A bought wheel with a plastic rim has to be driven by a steel axle on a combat robot. This part joins them. Distances run outboard from a circlip on the axle.

- Axle: 20 mm, with a 6 x 6 x 25 mm key standing 2.5 mm proud. Its end is at 30.1 mm, with a screw and a 24 mm washer.
- Wheel: a plastic disc 8 mm thick, inner face at 10 mm, with a 36 mm centre hole and four 6.6 mm holes on a 50 mm circle.
- Torque up to 28 N m, reversing.
- Sideways knocks and landings of 1.55 kN on the wheel.
- The wheel can be renewed without disturbing the key.
- Two are needed a year.

Plastic cannot carry a key, so the hub takes the torque on metal and spreads it over the wheel's disc. I turn it from 7075, which is light and strong enough at the key: 28 N m is 2.8 kN, over 2.5 x 19 mm of straight flank, or 59 MPa.

A flange 64 mm across and 10 mm thick puts the disc at its place and backs it beyond the screws. Four tapped M6 holes match the wheel. Each screw carries 280 N at full torque, and the wheel comes off while the hub stays on.

The spigot is 35.9 mm and centres the wheel's 36 mm hole. It runs on to a full length of 30 mm, which gives the hub a long seat on the axle. That is 0.1 mm short of the axle's end, so the end screw tightens on the axle and does not press the hub against the circlip.

Spigot and bore are turned in one chucking, then the keyway is broached.

The part in OpenSCAD (millimetres):

```openscad
// Wheel hub.

$fn = 96;

eps = 0.01;
LEAD_IN = 0.5;  // chamfer of bores and shaft ends

AXLE_D = 20;
HUB_KEY = [6, 25, 3.5, 2.8];
HUB_L = 30;
HUB_D = 36;
HUB_FLANGE_D = 64;
HUB_FLANGE_T = 10;

// Evenly spaced points on a pitch circle.
function ring(count, diameter, start = 0) =
    [for (k = [0 : count - 1])
        let (t = start + 360 * k / count)
        diameter / 2 * [cos(t), sin(t)]];

HUB_SCREWS = ring(4, 50, 45);

// Flange and hub with the axle bore, turned about the z axis.
module body() {
    bore_r = AXLE_D / 2;  // H7
    hub_r = (HUB_D - 0.1) / 2;
    flange_r = HUB_FLANGE_D / 2;

    rotate_extrude()
        polygon([
            [bore_r + LEAD_IN, 0],
            [flange_r - LEAD_IN, 0],
            [flange_r, LEAD_IN],
            [flange_r, HUB_FLANGE_T],
            [hub_r, HUB_FLANGE_T],
            [hub_r, HUB_L - LEAD_IN],
            [hub_r - LEAD_IN, HUB_L],
            [bore_r, HUB_L],
            [bore_r, LEAD_IN]
        ]);
}

// Keyway through a hub, facing +x.
module keyway(key, d) {
    translate([0, -key[0] / 2, -eps])
        cube([d / 2 + key[3], key[0], HUB_L + 2 * eps]);
}

// Holes through the flange at the points.
module drilled(d, depth, points) {
    for (p = points)
        translate([p[0], p[1], -eps])
            cylinder(d = d, h = depth + 2 * eps);
}

difference() {
    body();
    keyway(HUB_KEY, AXLE_D);
    drilled(6, HUB_FLANGE_T, HUB_SCREWS);
}
```
